This is the cover of a hand-cranked honey drum; it keeps splashes in and fingers out. Take heights from the top of the drum's rim.

The rim is a rolled bead with its crest at 177.9 mm radius and its outside at 181.4 mm. Two wire hooks, opposite each other, hold the lid down with about 70 N each. Each ends in a 2.5 mm cross bar some 34 mm long, which lies 164.5 mm from the axis with its centre 2.4 mm below the rim's top. It must not slip outward. The hooks' legs, of the same wire, pass down outside the lid's edge at 190 mm radius.

Under the middle, a gear reaches 0.5 mm above the rim's top within 45 mm of the axis. Keep 3 mm of air over it. The lid is lifted off by hand many times a day and washed hot. Quantity: 3,000 a year.

The hooks want the lid low near its edge and the gear wants it high in the middle, so one pressing does both. It is 0.8 mm stainless 304, drawn and embossed in one stroke, then trimmed.

The top is crowned by 5 mm. Two panels are sunk 5 mm into it, with 45° walls that leave the die. The hooks' bars drop into these panels, and the outer wall stops them from sliding off. A raised centre of 59 mm radius stays at full height and clears the gear by 4.8 mm; sunk as well, it would touch. A raised rib 52 mm wide joins the centre to the edge between the panels and stiffens the sheet.

The skirt has 1 mm of play round the rim, enough to drop on easily. A roller curls its edge outward to a bead of 2.1 mm radius. That hides the cut edge and ends at 186.6 mm, just inside the hooks.

The model, in FreeCAD:

```python
"""Lid. z = 0 lies 1.15 mm above the top of the drum's rim."""

import FreeCAD as App
import Part
from FreeCAD import Vector
from math import atan2, cos, hypot, radians, sin, sqrt, tan

CURL = 290
LID_T, SKIRT_R, SKIRT_H, SKIRT_BEND, CROWN, BEAD_R = 0.8, 183.2, 10, 3.2, 5, 2.1
RECESS_R, RECESS_DEPTH, RECESS_SLOPE, BOSS_R, RIB_W = 172, 5, 45, 59, 52
RECESS_CORNER, RECESS_BEND = 8, 3.2
DOME_R = (RECESS_R**2 + CROWN**2) / (2 * CROWN)
ORIGIN, X_AXIS, Z_AXIS = Vector(0, 0, 0), Vector(1, 0, 0), Vector(0, 0, 1)


def dome_z(r, below=0):
    return CROWN - DOME_R + sqrt((DOME_R - below) ** 2 - r**2)


def lid_form(skirt, inset):
    """All that lies under the lid's top face, or inset below it: a crown with two sunk panels."""
    run, shift = 1 / tan(radians(RECESS_SLOPE)), inset / sin(radians(RECESS_SLOPE))
    depth, high = RECESS_DEPTH + inset, 2 * CROWN
    inner, outer = BOSS_R + RECESS_DEPTH * run, RECESS_R - RECESS_DEPTH * run
    lift = shift / run - inset
    a, b = inner - lift * run, outer + lift * run
    za, zb = dome_z(a, depth), dome_z(b, depth)
    rib = Part.makeBox(
        4 * RECESS_R, 4 * RECESS_R, 2 * RECESS_R, Vector(-2 * RECESS_R, -2 * RECESS_R, -2 * RECESS_R)
    )
    rib.rotate(ORIGIN, X_AXIS, -RECESS_SLOPE)
    rib.translate(Vector(0, RIB_W / 2 - shift, CROWN / 2))

    start, end = Vector(a, 0, za), Vector(b, 0, zb)
    middle = Vector((a + b) / 2, 0, dome_z((a + b) / 2, depth))
    floor = Part.Arc(start, middle, end).toShape()
    sides = Part.makePolygon([
        end,
        Vector(b + (high - zb) * run, 0, high),
        Vector(a - (high - za) * run, 0, high),
        start,
    ])
    panel = Part.Face(Part.Wire([floor, sides])).revolve(ORIGIN, Z_AXIS, 180).cut(rib)
    corners = [e for e in panel.Edges if abs(e.Vertexes[0].Z - e.Vertexes[-1].Z) > RECESS_DEPTH]
    panel = panel.makeFillet(RECESS_CORNER + inset, corners)
    bottom = min(panel.Faces, key=lambda f: f.CenterOfMass.z)
    panel = panel.makeFillet(RECESS_BEND - LID_T + inset, bottom.Edges)

    # the skirt bend is an arc about (bend_r, bend_z), tangent to the crown at crown_r
    r = SKIRT_R - inset
    bend_r = SKIRT_R - SKIRT_BEND
    bend_z = dome_z(bend_r, SKIRT_BEND)
    crown_r = bend_r * (DOME_R - inset) / (DOME_R - SKIRT_BEND)
    half = atan2(dome_z(crown_r, inset) - bend_z, crown_r - bend_r) / 2
    top = Vector(0, 0, dome_z(0, inset))
    crown_end = Vector(0, crown_r, dome_z(crown_r, inset))
    bend_middle = Vector(0, bend_r + (r - bend_r) * cos(half), bend_z + (r - bend_r) * sin(half))
    bend_end = Vector(0, r, bend_z)
    profile = Part.Wire([
        Part.Arc(top, Vector(0, crown_r / 2, dome_z(crown_r / 2, inset)), crown_end).toShape(),
        Part.Arc(crown_end, bend_middle, bend_end).toShape(),
        Part.makePolygon([bend_end, Vector(0, r, -skirt), Vector(0, 0, -skirt), top]),
    ])
    form = Part.Face(profile).revolve(ORIGIN, Z_AXIS, 360)
    for angle in (90, -90):
        turned = panel.copy()
        turned.rotate(ORIGIN, Z_AXIS, angle)
        form = form.cut(turned)

    def is_lip(e):
        """On the crown, and off the x = 0 plane where the crown's seam and rim have their middles."""
        p = e.valueAt((e.FirstParameter + e.LastParameter) / 2)
        return abs(p.x) > 1 and abs(p.z - dome_z(hypot(p.x, p.y), inset)) < 0.01

    return form.makeFillet(RECESS_BEND - inset, [e for e in form.Edges if is_lip(e)])


def curl_point(r, angle):
    return Vector(
        0,
        SKIRT_R - LID_T + BEAD_R + r * cos(radians(angle)),
        -SKIRT_H + r * sin(radians(angle)),
    )


curled = True

skirt = SKIRT_H if curled else SKIRT_H + radians(CURL) * (BEAD_R - LID_T / 2)
lid = lid_form(skirt, 0).cut(lid_form(skirt + 1, LID_T))
if curled:
    start, middle, end = 180, 180 + CURL / 2, 180 + CURL
    inner, outer = BEAD_R - LID_T, BEAD_R
    profile = Part.Wire([
        Part.Arc(curl_point(inner, start), curl_point(inner, middle), curl_point(inner, end)).toShape(),
        Part.LineSegment(curl_point(inner, end), curl_point(outer, end)).toShape(),
        Part.Arc(curl_point(outer, end), curl_point(outer, middle), curl_point(outer, start)).toShape(),
        Part.LineSegment(curl_point(outer, start), curl_point(inner, start)).toShape(),
    ])
    curl = Part.Face(profile).revolve(ORIGIN, Z_AXIS, 360)
    lid = lid.fuse(curl)

result = lid
Part.show(result)
```
